Where the roof of a 1:80 model van passes the end wall by 0.5 mm, a narrow curved board should fill the corner beneath it. The roof's underside is an arc of 32.5 mm radius that reaches 13.4 mm to each side of the centre line. The trim meets it and the flat gable, which is 3.7 mm high in the middle and 1.0 mm at the corners. Two end posts below are cut to end under the trim. It bears no load, and two go on every van, or 300 a year.

With no load to bear, the trim only has to fit the arc and close the corner. It is laser-cut flat from 0.5 mm card, which fills the roof's overhang exactly and ends flush with its edge. Cutting the curve in the plane of the sheet avoids bending a thin strip edgeways.

The upper edge has the roof's own 32.5 mm radius and the lower edge 31.9 mm, so the strip is 0.6 mm deep all along. That is slightly more than the card's thickness, which the laser cuts without trouble, and it stays within the 1.0 mm of gable left at the corners. The arc covers 48.7 degrees and ends where the roof does, 13.4 mm from the centre line. As both faces are plain, one pattern serves both ends. It is fragile alone and gains its stiffness from the roof.

The part in CadQuery (millimetres):

```python
"""Roof trim."""

from math import asin, cos, degrees, radians, sin
import cadquery as cq

SKIN = 0.5
ROOF_R = 32.5
ROOF_Y = 13.4
TRIM_DEPTH = 0.6
ROOF_ANGLE = 2 * degrees(asin(ROOF_Y / ROOF_R))


def roof_band(inner, outer):
    """A strip of the roof's arc, about the arc's centre."""
    half = radians(ROOF_ANGLE / 2)
    x, y = sin(half), cos(half)
    return (
        cq.Workplane("XY")
        .moveTo(-outer * x, outer * y)
        .threePointArc((0, outer), (outer * x, outer * y))
        .lineTo(inner * x, inner * y)
        .threePointArc((0, inner), (-inner * x, inner * y))
        .close()
    )


trim = roof_band(ROOF_R - TRIM_DEPTH, ROOF_R).extrude(SKIN)

result = trim
```
